- Front end of a servo motor: bolts it to a machine and holds the front bearing. Datum: the mounting face.
- Machine: 60 mm square face, 50 mm h7 spigot 3 mm high, four M5 bolts on a 70 mm circle.
- Bearing: 35 × 11 mm, from 7 to 18 mm behind the face, clamped from behind by a plate. The plate has three M2 threads (90°, 210°, 330°) and two 2.1 mm holes for 2 mm dowels (30°, 150°) at 20.3 mm radius.
- A seal carrier, 46.96 mm across, fills the front from 3 mm ahead to 2 mm behind the face; its 30 mm hub reaches on to 5.2 mm behind. The plate's three M2 screws pass through the carrier from the front.
- Housing: starts 11 mm behind the face; 54 mm bore with an O-ring; M3 threads on a 63 mm circle, 58° from the horizontal and every 90°, counted anticlockwise as seen from behind.
- Loads: 332 N across the bearing, 100 N thrust, 3.9 N m.
- 10,000 a year.

Ribs, pockets and a square plate come cheaply from a pressure die casting in A380. Casting leaves at least 0.3 mm on the faces that locate things, and these are turned.

The bearing seat ends at 17.8 mm, so the bearing stands 0.2 mm out and the plate clamps it. A 5 mm lip with a 31 mm bore takes thrust in front. The rear spigot is 53.96 mm, a close slide in the housing.

Between hub and spigot the casting is hollow, with six ribs 5.4 mm wide. The three screw holes and two dowel holes fall on ribs, where there is metal.

The plate is 7.5 mm thick at the corners. Behind it the neck follows the housing's outline, which leaves the bolt heads free.

The M3 heads lie in pockets 3.5 mm deep, so that the mounting face stays flat. A closed 6.4 mm pocket there would leave a skin of 0.1 mm at the edge, so each pocket runs out through the side.

The model, in CadQuery:

```python
"""Flange 60. z = 0 is the mounting face; z runs to the rear, and y points up."""

import math
import cadquery as cq

STOCK = 0.5  # on machined faces of pressure die castings
DRAFT_IN, DRAFT_DEEP = 3, 1
LEAD_IN = 0.5
SPIGOT_PLAY = 0.04
NIP = 0.2  # the front bearing stands this far out of its hub, so that the retainer clamps it
CORNERS = (45, 135, 225, 315)

# plate, neck: the flange's thickness at its corners, and where the housing begins
# ear, ear_edge, channel: half a flat's width, the radius at its edges, and the radius in the corner channel
side, corner, plate, neck = 60, 4, 7.5, 11
pilot, pilot_high, bolt_circle, bolt_hole = 50, 3, 70, 5.5  # the standard 60 mm servo flange
screw, screw_clear, screw_circle, screw_angle, screw_pocket = 3, 3.4, 63, 58, 6.4
ear, ear_edge, channel = 20, 1.5, 4.75
front_outer, front_width = 35, 11  # the front bearing, 6202
bearing_at, carrier_back, wall, ribs, rib_w = 7, 2, 2.5, 6, 5.4
retainer = (31, 47, 2.28)  # bore, outside and thickness
retainer_r, retainer_clear, retainer_angles = 20.3, 2.4, (90, 210, 330)
dowel_d, dowel_length, dowel_r, dowel_angles = 2, 6, 20.3, (30, 150)
stator_d = 54

bore_r = stator_d / 2
carrier_r = pilot / 2 - 1.5
lip_r = retainer[0] / 2
hub_end = bearing_at + front_width
hub_face = hub_end - NIP


def polar(r, angle):
    return r * math.cos(math.radians(angle)), r * math.sin(math.radians(angle))


def circle_of(r, angles):
    return [polar(r, angle) for angle in angles]


def half_section(points):
    """A closed (radius, z) outline, revolved about z."""
    return cq.Workplane("XZ").polyline(points).close().revolve(360, (0, 0), (0, 1))


def slope(depth, draft):
    return depth * math.tan(math.radians(draft))


def body_outline():
    """Four flats, with a channel along each corner for the mounting bolts."""
    return (
        cq.Sketch()
        .rect(side, 2 * ear)
        .rect(2 * ear, side)
        .clean()
        .vertices("not(<X or >X or <Y or >Y)")
        .fillet(channel)
        .reset()
        .vertices("<X or >X or <Y or >Y")
        .fillet(ear_edge)
        .reset()
    )


def pocket_outline(inset):
    """The room between the hub, the spigot and two of the ribs that tie them, drawn in by the draft."""
    inner, outer = front_outer / 2 + wall, bore_r - 2
    r = min(2.5, (outer - inner) / 4 + 0.6) - inset
    inner, outer, half_rib = inner + inset, outer - inset, rib_w / 2 + inset

    def beside_rib(radius, turn):
        return polar(radius, turn * (180 / ribs - math.degrees(math.asin(half_rib / radius))))

    a, b = beside_rib(inner, -1), beside_rib(outer, -1)
    c, d = beside_rib(outer, 1), beside_rib(inner, 1)
    return (
        cq.Sketch()
        .segment(a, b)
        .arc(b, (outer, 0), c)
        .segment(c, d)
        .arc(d, (inner, 0), a)
        .assemble()
        .reset()
        .vertices()
        .fillet(r)
        .reset()
    )


# The casting
square = cq.Sketch().rect(side, side).vertices().fillet(corner).reset()
end = hub_face + STOCK
flange = (
    cq.Workplane("XY", origin=(0, 0, -STOCK))
    .placeSketch(square)
    .extrude(plate + STOCK, taper=DRAFT_DEEP)
)
body = (
    cq.Workplane("XY", origin=(0, 0, -STOCK))
    .placeSketch(body_outline())
    .extrude(neck + 2 * STOCK, taper=DRAFT_DEEP)
)
hub = (
    cq.Workplane("XY", origin=(0, 0, -pilot_high - STOCK))
    .circle(bore_r + STOCK)
    .extrude(end + pilot_high + STOCK)
)
flange = flange.union(body).union(hub)

# The turned faces; the face's edge is broken 0.3, which is not drawn
pilot_r, spigot, seat, far = pilot / 2 - 0.01, bore_r - SPIGOT_PLAY / 2, front_outer / 2, 0.71 * side
top = -pilot_high
turned = half_section([
    (pilot_r - 0.3, top), (pilot_r, top + 0.3), (pilot_r, 0), (far, 0),
    (far, neck), (spigot, neck), (spigot, hub_face - LEAD_IN), (spigot - LEAD_IN, hub_face),
    (seat + LEAD_IN, hub_face), (seat, hub_face - LEAD_IN), (seat, bearing_at), (lip_r, bearing_at),
    (lip_r, carrier_back), (carrier_r, carrier_back), (carrier_r, top + 0.3), (carrier_r + 0.3, top),
])
flange = flange.intersect(turned)

# The rooms between the ribs
floor = carrier_back + wall
room = (
    cq.Workplane("XY", origin=(0, 0, floor))
    .placeSketch(
        pocket_outline(slope(end - floor, DRAFT_IN)),
        pocket_outline(0).moved(cq.Location(cq.Vector(0, 0, end - floor))),
    )
    .loft(ruled=True)
    .faces("<Z")
    .edges()
    .fillet(0.8)
)
for k in range(ribs):
    flange = flange.cut(room.rotate((0, 0, 0), (0, 0, 1), k * 360 / ribs))

# Bolts, the frame's screws and the retainer's screws
flange = (
    flange.copyWorkplane(cq.Workplane("XY"))
    .pushPoints(circle_of(bolt_circle / 2, CORNERS))
    .circle(bolt_hole / 2)
    .cutThruAll()
    .copyWorkplane(cq.Workplane("XY"))
    .pushPoints(circle_of(screw_circle / 2, [screw_angle + 90 * k for k in range(4)]))
    .circle(screw_clear / 2)
    .cutThruAll()
    .copyWorkplane(cq.Workplane("XY"))
    .pushPoints(circle_of(retainer_r, retainer_angles))
    .circle(retainer_clear / 2)
    .cutThruAll()
)

# The thick ears are cored, and the screws' pockets run out through the edge
x, y = polar(screw_circle / 2, screw_angle)
core_r, core_top = (screw_clear - 0.3) / 2, neck + STOCK
core = half_section(
    [(0, 2), (core_r - slope(core_top - 2, 2), 2), (core_r, core_top), (0, core_top)]
).translate((x, -y, 0))
pocket = (
    cq.Workplane("XY")
    .center(x, y + screw_pocket / 2)
    .slot2D(2 * screw_pocket, screw_pocket, 90)
    .extrude(screw + 0.5)
)
for k in range(4):
    flange = flange.cut(core.rotate((0, 0, 0), (0, 0, 1), 90 * k))
    flange = flange.cut(pocket.rotate((0, 0, 0), (0, 0, 1), 90 * k))

# The retainer's two dowels end just inside its back
dowel_top = hub_end + retainer[2] - 0.3
deep = dowel_length - dowel_top + hub_face
dowel_hole = half_section([(0, 0), (dowel_d / 2, 0), (dowel_d / 2, -deep), (0, -deep - 0.3 * dowel_d)])
for x, y in circle_of(dowel_r, dowel_angles):
    flange = flange.cut(dowel_hole.translate((x, y, hub_face)))

result = flange
```
